- Job: keep dust and splash (IP54) out of a robot joint, between an aluminium housing and its plastic cap.
- The housing is round, 117 mm outside and 109 mm inside, and is cut off by a plane tilted 15°. The seal lies on that sloping rim.
- The cap's edge follows the same slope. Seen along the joint's axis, its wall runs from 111.4 to 118 mm diameter.
- Screw bosses stop the cap hard, with 1.7 mm left between the two faces, measured square to them.
- Only four M3 screws hold the cap, and above its edge the wall is 2.5 mm thick, so the seal must close under little force.
- The cap comes off for service.
- Indoor use beside machine tools, with some coolant.
- 1500 a year.

The gap is fixed at 1.7 mm and the cap is thin, so the seal has to be soft. I use closed-cell foam 2.5 mm thick. The gap squeezes it by 0.8 mm, about a third, and the rim's small errors disappear in that.

A round housing cut at 15° has an elliptical rim, so a round ring wouldn't follow it. The gasket is 116.4 mm wide across the slope and 116.4 / cos 15° = 120.5 mm along it. The opening is 108.6 by 112.4 mm.

That leaves a band 3.9 mm wide at its narrowest. The cap's wall covers only the outer 2.5 mm, so the ring can lie about a millimetre off centre and still seal. It's flat and has no holes, so a simple knife cuts it from sheet in one stroke.

The model, in OpenSCAD:

```openscad
// Large gasket.

$fn = 180;

SEAM_TILT = 15;
GASKET = 2.5;
r_top = 58.5;
chamber = 54.5;

outer = r_top - 0.3;
inner = chamber - 0.2;
eps = 0.01;

module ellipse_section(r) {
    scale([1 / cos(SEAM_TILT), 1]) circle(r);
}

module gasket() {
    difference() {
        linear_extrude(GASKET) ellipse_section(outer);
        translate([0, 0, -eps])
            linear_extrude(GASKET + 2 * eps) ellipse_section(inner);
    }
}

gasket();
```
